A small air cylinder needs its pressure tube, 20,000 a year. A piston slides in it, with a seal that is up to 16.5 mm across until the 16 mm bore squeezes it, and magnetic switches strapped outside must sense the magnet in that piston. Measured from the tube's middle, an aluminium cap at each end has a square shoulder at 34.5 mm. Going inwards from there, each cap has a groove 14.9 mm in diameter and 1.1 mm wide, a slope 1 mm long up to a 15.97 mm spigot, and an O-ring. Proof pressure is 15 bar, which pulls each cap with 260 N; coolant mist reaches the outside, and the joint need never be opened.

The switches rule out magnetic steel and the mist rules out bare carbon steel, so I use drawn 304 tube, sawn, faced and honed to 16 mm. A wall of 0.6 mm sees 1.5 x 16 / (2 x 0.6) = 20 MPa at proof pressure. It is also thin enough to roll.

The length is 69 mm, so the ends butt on both shoulders. Once the caps are in, each end is rolled down to 14.9 mm inside, into the groove and behind the slope. The rolled rim has 29 mm² of section, so 260 N gives about 9 MPa. This needs no thread, for which the wall has no room.

Each mouth is opened by 0.6 mm in diameter. Before rolling it is therefore 16.6 mm wide, and the 16.5 mm seal enters without being cut.

The part in FreeCAD (millimetres):

```python
"""Barrel. Both ends are rolled down to the rim diameter, in the caps' grooves and against their shoulders."""

import FreeCAD as App
import Part
from FreeCAD import Vector

BORE = 16
STROKE = 40
SHOULDERS = 56.4 + STROKE
CAP_L = 12.5
COLLAR_L = 1.2
CRIMP_LAND = 1.1
CRIMP_L = 1
CRIMP_D = 14.9
BARREL_D = 17.2
BARREL_LEAD = 0.3  # opens the mouth wider than the piston seal
WALL = (BARREL_D - BORE) / 2
CRIMP_Z = CAP_L + COLLAR_L
BARREL_L = SHOULDERS - 2 * CRIMP_Z


def section(*corners):
    """Half section of a round piece, from (diameter, z) corners."""
    points = [Vector(d / 2, 0, z) for d, z in corners]
    return Part.Face(Part.makePolygon(points + points[:1]))


rim = CRIMP_D

end = BARREL_L / 2
land, knee = end - CRIMP_LAND, end - CRIMP_LAND - CRIMP_L
half = [(BORE, knee), (rim, land), (rim + 2 * BARREL_LEAD, end), (rim + 2 * WALL, end), (rim + 2 * WALL, land), (BARREL_D, knee)]
profile = section(*half, *[(d, -z) for d, z in reversed(half)])
barrel = profile.revolve(Vector(0, 0, 0), Vector(0, 0, 1), 360)

result = barrel
Part.show(result)
```
